This piece takes 100 A from a cable lug to the moving contacts of a switch pole. Datum: rotor axis and pole middle; x forward, y towards the cable, z left.

The lug is for M8, 20 mm wide, and lies on a face at x = −7 with its bolt at y = 76. The housing lets the copper out through a slot of 20.3 × 3.1 mm, centred on x = −8.5 and z = 0, from y = 51 to 59. Inside there is room to |z| 15 and back to x = −32.

Two contact bars, 8 mm wide, close on both sides of the plane z = 7, within 5° of 135°. They reach out to radius 27.5 and press with about 19 N a side. Before they arrive they stand only 2 to 2.5 mm apart. In OFF, moving copper remains at radius 13 on this line; keep 8 mm from it.

The piece also serves the pole's other end, turned 180° about x, where the bars come from the opposite side. A pole may lose 15 W. Quantity: 160,000 a year.

The lug wants a flat tongue facing forward, while the bars want a blade at right angles to it and 7 mm off centre. One strip of 3 mm copper with a single bend gives both, so the current meets no joint. It is stamped, then silvered for the contacts.

The tongue is 20 mm wide like the lug, with a 9 mm hole. Its 60 mm² carry 1.7 A/mm² and lead heat into the cable. The bend has an inside radius of one thickness, and a 3 mm relief beside it keeps the tongue flat. The neck next to the bend is 8.2 × 3 = 25 mm², or 4 A/mm² over a few millimetres.

The knife starts at radius 21.5. That leaves 8.5 mm of air in OFF and 6 mm of overlap with the bars in ON. Its edges are bevelled at 20° down to a 0.8 mm lip, which enters between the closed bars and spreads them. Both edges have the bevel, since the bars come from the other side at the pole's other end.

The part in FreeCAD (millimetres):

```python
"""Terminal."""

from math import cos, radians, sin, tan
import FreeCAD as App
import Part
from FreeCAD import Vector

CU, CU_R, STRAP = 3, 3, 20
TONGUE_X, TONGUE_END, LUG_Y, LUG_HOLE = -10, 86.5, 76, 9  # for an M8 lug
PLANE = 7  # the upper contacts lie this far left, the lower ones as far right
WEB = PLANE - CU / 2 - CU_R
NECK = WEB - CU / 2
KNIFE = ((21.5, 3.6), (34, 6.5))  # radius and half width
KNIFE_LIP, KNIFE_BEVEL = 0.8, 20
TERMINAL_BEND = (37.5, 47.5)


def polar(r, angle, across=0):
    c, s = cos(radians(angle)), sin(radians(angle))
    return r * c - across * s, r * s + across * c


def outline(*corners):
    """A polygon of corners (x, y), or (x, y, radius) where they are round."""
    points = [Vector(c[0], c[1], 0) for c in corners]
    turns = []
    for i, corner in enumerate(corners):
        p = points[i]
        if len(corner) == 2:
            turns.append((p,))
            continue
        r = corner[2]
        a = (points[i - 1] - p).normalize()
        b = (points[(i + 1) % len(points)] - p).normalize()
        half = a.getAngle(b) / 2
        middle = p + (a + b).normalize() * (r / sin(half) - r)
        turns.append((p + a * (r / tan(half)), middle, p + b * (r / tan(half))))
    edges = []
    for i, turn in enumerate(turns):
        edges.append(Part.LineSegment(turns[i - 1][-1], turn[0]).toShape())
        if len(turn) == 3:
            edges.append(Part.Arc(*turn).toShape())
    return Part.Face(Part.Wire(edges))


def knife(angle):
    return [polar(r, angle, w) + (1,) for r, w in reversed(KNIFE)] + [polar(r, angle, -w) + (1,) for r, w in KNIFE]


def knife_edges(angle):
    """The stretches of a knife's two edges that bars meet: one at the upper end of a pole, the other at the lower."""
    edges = []
    for s in (1, -1):
        inner, outer = [Vector(*polar(r, angle, s * w), PLANE) for r, w in KNIFE]
        edges.append((inner + (outer - inner) * 0.7, inner - (outer - inner) * 0.2)[::s])
    return edges


def lead_in(start, end):
    slope = tan(radians(KNIFE_BEVEL))
    length = (end - start).Length
    along = (end - start).normalize()
    up = Vector(0, 0, 1)
    inward = up.cross(along)
    origin = start - along * 0.5  # the wheel runs out a little
    wedges = []
    for s in (1, -1):
        corners = [(0, s * KNIFE_LIP / 2), (4, s * (KNIFE_LIP / 2 + 4 * slope)), (-1, s * CU), (-1, s * KNIFE_LIP / 2)]
        points = [origin + inward * x + up * y for x, y in corners]
        face = Part.Face(Part.makePolygon(points + points[:1]))
        wedges.append(face.extrude(along * (length + 1)))
    return wedges


ground = True

low, high = TERMINAL_BEND
root = TONGUE_X - CU_R

tongue = outline((-STRAP / 2, low, 1.5), (WEB, low), (WEB, high), (NECK, high, 1.4), (NECK, high + CU, 1.4), (STRAP / 2, high + CU, 1.5),
                 (STRAP / 2, TONGUE_END, 1), (-STRAP / 2, TONGUE_END, 1)).extrude(Vector(0, 0, CU))
tongue = tongue.cut(Part.makeCylinder(LUG_HOLE / 2, CU, Vector(0, LUG_Y, 0)))
tongue.Placement = App.Placement(Vector(TONGUE_X + CU, 0, 0), App.Rotation(Vector(0, 1, 0), -90))

elbow = Part.makePlane(CU, high - low, Vector(TONGUE_X, low, WEB))
elbow = elbow.revolve(Vector(root, low, WEB), Vector(0, -1, 0), 90)

# knife
edge = knife(135)
blade = outline((root, low), (root, high), (root - 7, high, 4), (edge[0][0], low, 4), *edge, (edge[-1][0], low, 3))
blade.translate(Vector(0, 0, PLANE - CU / 2))
blade = blade.extrude(Vector(0, 0, CU))

terminal = tongue.multiFuse([elbow, blade]).removeSplitter()
if ground:
    for ends in knife_edges(135):
        for wedge in lead_in(*ends):
            terminal = terminal.cut(wedge)

result = terminal
Part.show(result)
```
